- Right-handed propeller for an ROV thruster, driven through a magnetic coupling: 25 N at 3,500 rpm and 0.2 N m.
- Datum: the motor barrel's wet end face; z runs outward along the axis, mm.
- It carries a ring magnet, 36 outside, 27 inside and 16 long, from z 6.5 to 22.5.
- It turns round a fixed cup, 25 across to z 28 and tapering to 13 at z 39. The cup's flange ends at z 5.
- It runs on a fixed journal 6 across, between thrust faces at z 40 and 56, on two flanged bushes 6 × 8 × 6 with flanges 1 thick.
- Fixed nozzle round it: bore 74, z 32 to 64.
- Water with silt and weed; the coupling slips at 0.9 N m.
- 180 a year.

At 180 a year a mould for twisted blades over a hollow hub would not earn its place, so it is laser-sintered in PA12. Only the bush bore is reamed, to 8 mm.

The rear is a bell, 41 mm across. It holds the magnet in a 36.3 mm seat with 0.15 mm for the bond, and leaves 2.35 mm of wall outside it. From there it narrows to a 22 mm hub. The bush seats leave 0.5 mm of end play between the thrust faces.

Three blades reach 72 mm, 1 mm short of the nozzle. To give 25 N the jet must leave at about √(25 / (1,000 × 0.0037)) = 2.6 m/s. A pitch of 60 mm advances 3.5 m/s at 3,500 rpm, which leaves room for slip. The blades thin from about 3 mm at the hub to under 2 at the tip; at full thrust the root sees about 4 MPa.

The model, in build123d:

```python
"""Right propeller."""

import math
from build123d import *

MAGNET_Z = 6.5
MAGNET_L = 16
OUTER_MAGNET = (27, 36)
BARRIER_FLOOR = 24
BARRIER_NOSE = 39
STUB_L = 16
STUB_Z = BARRIER_NOSE + 1  # its flange is the propeller's thrust face
END_PLAY = 0.5  # of the propeller on its stub shaft
PROP_SEATS = (STUB_Z + 1 + END_PLAY / 2, STUB_Z + STUB_L - 1 - END_PLAY / 2)  # under the 1 mm flanges of its two bushes
PROP_D, PROP_PITCH, PROP_Z, BLADES, BELL_D = 72, 60, 48, 3, 41
BLADE = [(8, 17, 3.4), (16, 24, 2.8), (26, 30, 2.2), (37, 32, 1.8)]  # radius, chord, thickness


def section(*corners):
    """The half section of a turned piece, from corners (diameter, z) or (diameter, z, chamfer)."""
    points = []
    spots = [Vector(c[0] / 2, c[1]) for c in corners]
    for k, (corner, at) in enumerate(zip(corners, spots)):
        beside = (spots[k - 1], spots[(k + 1) % len(spots)])
        points += [at + (other - at).normalized() * corner[2] for other in beside] if len(corner) > 2 else [at]
    with BuildSketch(Plane.XZ) as half:
        with BuildLine():
            Polyline(*points, close=True)
        make_face()
    return half.sketch


hand = 1

foot, tip = PROP_SEATS
with BuildPart() as blade:
    for radius, chord, thick in BLADE:
        with BuildSketch(Plane.YZ.offset(radius)):
            with Locations((0, PROP_Z)):
                SlotOverall(chord, thick, rotation=hand * math.degrees(math.atan(PROP_PITCH / (2 * math.pi * radius))))
    loft()
    with Locations((0, 0, PROP_Z)):
        Cylinder(PROP_D / 2, PROP_D, rotation=(0, 0, 180), mode=Mode.INTERSECT)
with BuildPart() as prop:
    revolve(section((BELL_D, MAGNET_Z - 0.5), (BELL_D, BARRIER_FLOOR), (23, foot + 1), (22, tip, 2), (8, tip), (8, foot), (15, foot), (OUTER_MAGNET[0], BARRIER_FLOOR + 5),
                    (OUTER_MAGNET[0], MAGNET_Z + MAGNET_L), (OUTER_MAGNET[1] + 0.3, MAGNET_Z + MAGNET_L), (OUTER_MAGNET[1] + 0.3, MAGNET_Z - 0.5, 0.5)), Axis.Z)
    with PolarLocations(0, BLADES, 60):
        add(blade.part)

result = prop.part
```
